- Joins one landing leg to the underside of a quadcopter's bottom plate, on either side of the aircraft.
- Datum: x outward from the aircraft's centre plane, z up from the plate's underside, y along the aircraft from the joint's middle.
- Plate: 3 mm laminate, 3.4 mm holes at x = 46.5, y = −18, 0 and 18.
- Leg: flat sheet, 2.28 mm thick, leaning 24° from vertical with its foot outward. Its inner face meets z = 0 at x = 54.8.
- Leg holes: two, 3.4 mm, at y = ±9, where the inner face passes x = 58.9, z = −9.25.
- Worst load: a landing on one skid, 82 N upward at x = 89.5.
- The battery lies inboard: stay outside x = 32.
- 400 a year.

The skid's 82 N acts 34.7 mm outside the bracket's top outer edge, so it levers the inner side off the plate. The plate screws sit 8.3 mm inside that edge: 82 × 34.7 / 8.3 = 343 N, or 114 N each. M3 threads in 6061 carry that easily.

All the faces are flat and run straight through, so I saw the piece from aluminium bar, with one face cut at 24° for the leg. It is 46 mm long and 15.5 mm high.

The two rows of tapped holes alternate every 9 mm, as given, which leaves at least 6 mm of metal between their 3 mm threads. Each thread is 7.5 mm deep.

I cut 6 mm off the lower inner corner, where no thread needs the metal. The hole pattern is symmetrical about the middle, so the same piece turned half round serves the other side.

The model, in OpenSCAD:

```openscad
// Leg bracket. z = 0 is the ground, and the plate's underside lies at z = 95; x and y are as in the brief.

$fn = 96;
eps = 0.01;

ARM_Z = 108.5;
BELLY_T = 3;  // the bottom plate's laminate, thick enough to bear a landing
GAP = 21;
FLOOR_Z = ARM_Z - GAP / 2;
BELLY_Z = FLOOR_Z - BELLY_T;
SKID_X = 89.5;
TIP_D = 22.5;
SKID_Z = TIP_D / 2;
LEG_LEAN = 24;
LEG_OFFSET = 3.5;
LEG_T = 2.28;
BRACKET_L = 46;
BRACKET_H = 15.5;
BRACKET_X = 42;
BRACKET_BEVEL = 6;
BRACKET_BOLT_X = 46.5;
BRACKET_BOLTS = [-18, 0, 18];
LEG_BOLTS = [-9, 9];
LEG_BOLT_UP = 80.5;
LEG_THREAD = 7.5;

// The inner face of the right leg.
function leg_face_x(z) =
    SKID_X + (LEG_OFFSET - LEG_T / 2) / cos(LEG_LEAN) - (z - SKID_Z) * tan(LEG_LEAN);

// z points out of the leg's face.
module leg_plane() {
    translate([SKID_X, 0, SKID_Z])
        rotate([0, -LEG_LEAN, 0])
            rotate([90, 0, 90])
                children();
}

BRACKET_Z = BELLY_Z - BRACKET_H;
BRACKET_SECTION = [
    [BRACKET_X, BELLY_Z],
    [BRACKET_X, BRACKET_Z + BRACKET_BEVEL],
    [BRACKET_X + BRACKET_BEVEL, BRACKET_Z],
    [leg_face_x(BRACKET_Z), BRACKET_Z],
    [leg_face_x(BELLY_Z), BELLY_Z]
];

// M3
module bolt_hole() {
    translate([0, 0, -LEG_THREAD - 2])
        cylinder(r = 1.25, h = LEG_THREAD + 2);
    translate([0, 0, -LEG_THREAD])
        cylinder(r = 1.5, h = LEG_THREAD + eps);
}

module bracket() {
    difference() {
        rotate([90, 0, 0])
            linear_extrude(height = BRACKET_L, center = true)
                polygon(BRACKET_SECTION);

        for (y = BRACKET_BOLTS)
            translate([BRACKET_BOLT_X, y, BELLY_Z])
                bolt_hole();

        leg_plane()
            for (y = LEG_BOLTS)
                translate([y, LEG_BOLT_UP, LEG_OFFSET - LEG_T / 2])
                    bolt_hole();
    }
}

bracket();
```
